- Fixed pivot on which one finger's drive swings sideways, 20 degrees in all, on a force feedback glove.
- Datum: the seat under the post, z = 0, on the swing axis.
- Seat: a 15.5 mm round recess in a nylon base. Two M2 screws come up through it, 5 mm fore and aft of the axis, and reach z 2.5.
- The drive's underside passes at z 2.9.
- Bush in the drive: bore 4.01 from z 6.1 to 11.7, then 3.01 up to z 14.7. The drive rests on the step. A washer and an M1.6 screw above must hold it without clamping it.
- A potentiometer rotor at z 3.1 to 5.2 has a 4 mm D bore, flat 1.52 from centre. It is fitted from above and must turn without play.
- Load: up to 3.3 N m tipping fore and aft.
- 800 a year, dry rooms, some sweat.

I turn the post from tempered 420 stainless, which stands some sweat and runs well in a bush. The foot is 15 mm across and 2.6 mm high: it spreads the load on the nylon, gives the M2 threads almost their full depth, and stays 0.3 mm below the drive.

Above it come diameters of 3.98 and 2.98 mm, 0.03 under the bush's bores, with the shoulder at 11.7 that carries the drive. The top stands at 14.75, so the washer seats on the post and leaves the bush 0.05 mm of float. An M1.6 thread goes into that end.

The flat is 1.55 mm from centre, just tight in the rotor. It runs the whole length of the thicker part, because the rotor has to slide down over it. I face it sideways, so the tipping load bears on the round. Bending at the flatted section is 3,300 / 6.1 = 540 MPa at most; the steel yields at 600, which is a thin margin.

The part in FreeCAD (millimetres):

```python
"""Swing post."""

import FreeCAD as App
import Part
from FreeCAD import Vector

BUSH_LEAD_IN = 0.15
POST_D, POST_TIP_D, POST_FLOAT = 3.98, 2.98, 0.05
SWING_BUSH_Y = (-14.8, -9.2, -6.2)
FOOT_D, FOOT_HEIGHT, FOOT_Y, FOOT_SCREWS = 15, 2.6, -20.9, (-5, 5)
FOOT_SCREW = (2, 6, 4.48)
PIN_FLAT = 1.55  # from the axis to the flat: it is just tight in the potentiometer's plastic rotor


def turned(*profile):
    """Revolves a profile of (radius, z) about Z."""
    points = [Vector(r, 0, z) for r, z in (*profile, profile[0])]
    return Part.Face(Part.makePolygon(points)).revolve(Vector(0, 0, 0), Vector(0, 0, 1), 360)


def tapped(size, pitch, depth, face, way):
    """A blind tapped hole along Z, countersunk, with its drilled run-out and the drill's point."""
    core, drilled = (size - pitch) / 2, drilled_depth(depth, pitch)
    steps = [(0, 0), (size / 2 + 0.1, 0), (size / 2, 0.1), (size / 2, depth), (core, depth), (core, drilled), (0, drilled + 0.6 * core)]
    return turned(*[(r, face + way * z) for r, z in steps])


def drilled_depth(thread_depth, pitch):
    return thread_depth + 2 * pitch


POST_THREAD = (1.6, 0.35, 3.3)
POST_NECK, POST_HEIGHT = SWING_BUSH_Y[1] - FOOT_Y, SWING_BUSH_Y[2] + POST_FLOAT - FOOT_Y

foot, neck, tip = FOOT_D / 2, POST_D / 2, POST_TIP_D / 2
part = turned((0, 0), (foot - 0.3, 0), (foot, 0.3), (foot, FOOT_HEIGHT), (neck, FOOT_HEIGHT), (neck, POST_NECK - BUSH_LEAD_IN), (neck - BUSH_LEAD_IN, POST_NECK), (tip, POST_NECK), (tip, POST_HEIGHT - 0.2), (tip - 0.2, POST_HEIGHT), (0, POST_HEIGHT))
part = part.cut(Part.makeBox(foot - PIN_FLAT, FOOT_D, POST_NECK - FOOT_HEIGHT, Vector(PIN_FLAT, -foot, FOOT_HEIGHT)))
for y in FOOT_SCREWS:  # tapped M2
    part = part.cut(Part.makeCylinder(FOOT_SCREW[0] / 2, FOOT_HEIGHT, Vector(0, y, 0)))
part = part.cut(tapped(*POST_THREAD, POST_HEIGHT, -1))

result = part.removeSplitter()
Part.show(result)
```
